Cables run through the hollow hinge of a drone's folding arm. Each time it folds they are tugged, and the pull must not reach the plugs behind. This part holds them where they leave the fixed half.

- Seat: a 45 mm round bore, 14 mm deep, with a flared aluminium edge that the cables must not touch.
- Two power leads of 6.5 mm and one signal lead of 4 mm.
- From the bore's centre, all three lie 12 mm toward the hinge pin. Sideways, the power leads are at −4.5 and 4.5 mm, the signal lead at 11.5 mm.
- The leads already have their contacts on, so they can't be threaded through small holes.
- Vibration, damp, −10 to 50 °C.
- 1500 a year.

A soft disc that is slightly too big for its bore and slightly too tight on the leads holds both by friction. It is 45.8 mm across for a 45 mm bore. The holes are 6.2 and 3.7 mm, 0.3 mm under the leads. EPDM stays elastic over the whole temperature range.

Since the leads lie in one row, a single 2 mm slit from the rim runs through all three holes. Each lead is pressed in sideways with its contact on. The bore then squeezes the slit together and keeps it from spreading again, so none slips out.

The outline is the same through the full thickness, so the disc is cut from 8 mm sheet by water jet and needs no mould. Under a die, rubber this thick bulges and the small holes get hollow walls, which can use up their 0.3 mm of grip. That thickness grips along the leads and still leaves 6 mm of the bore's depth, so the disc can sit back from the flared edge. At least 2 mm of rubber remains between neighbouring holes.

CAD program (FreeCAD, mm):

```python
"""Cable bush. Grips the leads in the bore of the hinge's fixed half and keeps them off its edge, so that folding doesn't pull on the plugs behind. They go in through its slit."""

import math

import FreeCAD as App
import Part
from FreeCAD import Vector

POWER_LEAD = 6.5
SIGNAL_LEAD = 4
POWER_LANES, SIGNAL_LANE = ((4.5, -12), (-4.5, -12)), (11.5, -12)  # x and y from the bore's centre; the hinge pin lies toward -y
CABLE_BUSH_D = 45.8
CABLE_BUSH_T = 8
CABLE_GRIP = 0.3

bottom = -CABLE_BUSH_T / 2

bush = Part.makeCylinder(CABLE_BUSH_D / 2, CABLE_BUSH_T, Vector(0, 0, bottom))
# The cylinder's seam lies in the slit, so that the rim stays one face
seam_angle = math.degrees(math.asin(SIGNAL_LANE[1] / (CABLE_BUSH_D / 2)))
bush.rotate(Vector(0, 0, 0), Vector(0, 0, 1), seam_angle)

for x, y in POWER_LANES:
    bush = bush.cut(Part.makeCylinder((POWER_LEAD - CABLE_GRIP) / 2, CABLE_BUSH_T, Vector(x, y, bottom)))
x, y = SIGNAL_LANE
bush = bush.cut(Part.makeCylinder((SIGNAL_LEAD - CABLE_GRIP) / 2, CABLE_BUSH_T, Vector(x, y, bottom)))
x, y = POWER_LANES[1]
bush = bush.cut(Part.makeBox(CABLE_BUSH_D, 2, CABLE_BUSH_T, Vector(x, y - 1, bottom)))

result = bush
Part.show(result)
```
